- Joins two geared motors into one block whose pitch and roll axes cross, for the hips and ankles of a walking robot. One plate lies on each side of the block.
- Datum: the crossing point; y back, z up, as at the hip. Both motor cases are 32 mm wide, flush at the sides.
- Pitch motor: M2 threads at y = ±12.5, z = −14 and −33.5. A 22 mm horn, or a wheel of that size, turns about the datum.
- Roll motor: M2 threads at y = 31 and 45, z = 4, −14 and −33.5. Its connector groove, z = −18 to −30, must stay open.
- A fork swings past, 5 mm outside the cases. Screw heads are 1.6 mm high.
- Either motor can stall at 3.3 N m.
- 120 a year, for left and right sides and both joints.

The 5 mm gap decides the thickness. A 2 mm plate with 1.6 mm heads leaves 1.4 mm to the fork; 3 mm would leave 0.4 mm. Flat 5052 sheet, laser-cut, needs no bending and works on either side when turned over.

A stalled roll motor pushes one plate up and the other down by 3.3 N m / 34 mm = 97 N. The plate is weakest between the horn's arc and the corner under the rear arm. This neck is 12.3 mm wide with a screw hole in it, which leaves a section modulus of 48 mm³. The roll motor's middle lies 25.5 mm behind that screw, so bending there gives 97 × 25.5 / 48 = 52 MPa, a third of the 160 MPa at which 5052-H32 yields. The shape is therefore set by access, not strength.

The rear arm ends at z = −17.5, just above the connector groove. That rules out the roll motor's lowest threads. Three screws in each plate hold each motor, spread as a triangle. A 23.6 mm arc clears the turning horn by 0.8 mm.

The model, in CadQuery:

```python
"""Block plate. Its inner face is drawn at x = 0; in the block it lies 16 mm to the side of the datum."""

import cadquery as cq

SHEET = 2
M2_CLEAR = 2.2
HORN_PASS = 22.6
SIDE_HOLE_Z = 7
HEAD_ROW = 4
MID_ROW = 14
LEG = dict(hole_x=12.5, tail_row=33.5)
ROLL_Y = 38  # middle of the roll servo, behind the pitch axis
BLOCK_PLATE = [(-16, -10.5, 1.5), (-16, -18, 3), (8, -37, 3), (16, -37, 2), (16, -17.5, 1), (49, -17.5, 3), (49, 7.5, 3), (16, 7.5, 3), (4, -10.5)]
BLOCK_HOLES = [(-LEG["hole_x"], -MID_ROW), (LEG["hole_x"], -MID_ROW), (LEG["hole_x"], -LEG["tail_row"]),
               (ROLL_Y - SIDE_HOLE_Z, HEAD_ROW), (ROLL_Y - SIDE_HOLE_Z, -MID_ROW), (ROLL_Y + SIDE_HOLE_Z, -MID_ROW)]


plate = cq.Workplane("YZ").polyline([c[:2] for c in BLOCK_PLATE]).close().extrude(SHEET)
for y, z, radius in (c for c in BLOCK_PLATE if len(c) == 3):
    plate = plate.edges("|X").edges(cq.selectors.NearestToPointSelector((SHEET / 2, y, z))).fillet(radius)

plate = plate.cut(cq.Workplane("YZ").circle((HORN_PASS + 1) / 2).extrude(SHEET))
plate = plate.cut(cq.Workplane("YZ").pushPoints(BLOCK_HOLES).circle(M2_CLEAR / 2).extrude(SHEET))

result = plate
```
